On a small robot car the gearmotor's shaft is too short to reach through the wheel. This part joins the two, and the wheel must come off without disturbing it. All distances are from the motor's front face, outward.

- Shaft: 3 mm, 2.5 over its flat, ending at 9.3.
- Screw heads beside the shaft reach 3.1; the part turns in front of them.
- Wheel socket: hexagonal, 7.15 across flats at its floor, a little wider at its mouth. Mouth at 11, floor at 19.8.
- The socket's floor is 2 thick, with a 2.9 hole on the axis for a screw from outside.
- Torque 0.064 N m, both ways. The wheel's middle plane, at 16, takes 2.5 N across the axis.
- The wheel's distance from the motor must repeat without measuring.
- 8,000 a year.

The socket is hexagonal, so I start from hexagon bar, 7 across flats, and no flats need milling. Free-cutting brass suits the small bores and threads.

The part is 16 long, from 3.8 to 19.8, which clears the screw heads by 0.7 and fills the socket to its floor. The shaft enters 5.5 and stops on the bore's flat floor, so the wheel's place sets itself.

An M2 set screw bears on the shaft's flat, 2.8 from the inner end. There it has 2 mm of wall to thread into, and it stays well outside the socket.

The outer end is tapped M2.5, 5.5 deep. A 6 mm screw through the 2 mm floor uses 4 of that. About 2.4 mm of solid brass stays between the two bores. Both ends are chamfered, the outer one to enter the socket easily, and the shaft's bore has a 0.3 lead.

The part in FreeCAD (millimetres):

```python
"""Coupling. z = 0 is its inner end, 3.8 from the motor's front face; +z points outward."""

import math

import FreeCAD as App
import Part
from FreeCAD import Vector

SHAFT_D = 3
COUPLING_AF, COUPLING_L, COUPLING_LEAD = 7, 16, 0.3
SHAFT_IN, SHAFT_PILOT_D, REAMER_SHORT = 5.5, 2.8, 0.1  # the shaft's end stops on the flat floor of the reamed bore
SET_SCREW_D = 2
SET_SCREW_Z = 2.8
WHEEL_SCREW_D = 2.5
WHEEL_PITCH = 0.45
WHEEL_THREAD = 5.5
WHEEL_DRILLED = 7.5


def revolved(points, z=0):
    """Solid of revolution about the z axis from (radius, height) points, raised by z."""
    corners = [Vector(r, 0, z + h) for r, h in points]
    face = Part.Face(Part.makePolygon(corners + corners[:1]))
    return face.revolve(Vector(0, 0, 0), Vector(0, 0, 1), 360)


corner_r = COUPLING_AF / 2 / math.cos(math.radians(30))
face_r = COUPLING_AF / 2 - 0.1
core_r = (WHEEL_SCREW_D - WHEEL_PITCH) / 2

rise = corner_r + 0.1 - face_r
blank = revolved([(0, 0), (face_r, 0), (face_r + rise, rise), (face_r + rise, COUPLING_L - rise), (face_r, COUPLING_L), (0, COUPLING_L)])
shaft_bore = revolved([(0, 0), (SHAFT_D / 2 + COUPLING_LEAD, 0), (SHAFT_D / 2, COUPLING_LEAD), (SHAFT_D / 2, SHAFT_IN - REAMER_SHORT),
                       (SHAFT_PILOT_D / 2, SHAFT_IN), (0, SHAFT_IN)])
wheel_bore = revolved([(0, 0), (0, -WHEEL_DRILLED - core_r / math.tan(math.radians(59))), (core_r, -WHEEL_DRILLED), (core_r, -WHEEL_THREAD),
                       (WHEEL_SCREW_D / 2, -WHEEL_THREAD), (WHEEL_SCREW_D / 2, 0)], COUPLING_L)

hexagon = [Vector(corner_r * math.cos(math.radians(60 * i)), corner_r * math.sin(math.radians(60 * i)), 0) for i in range(6)]
hex_bar = Part.Face(Part.makePolygon(hexagon + hexagon[:1])).extrude(Vector(0, 0, COUPLING_L))

set_screw = Part.makeCylinder(SET_SCREW_D / 2, COUPLING_AF, Vector(0, 0, SET_SCREW_Z), Vector(0, 1, 0))

coupling = blank.cut(shaft_bore).cut(wheel_bore).common(hex_bar).cut(set_screw)

result = coupling
Part.show(result)
```
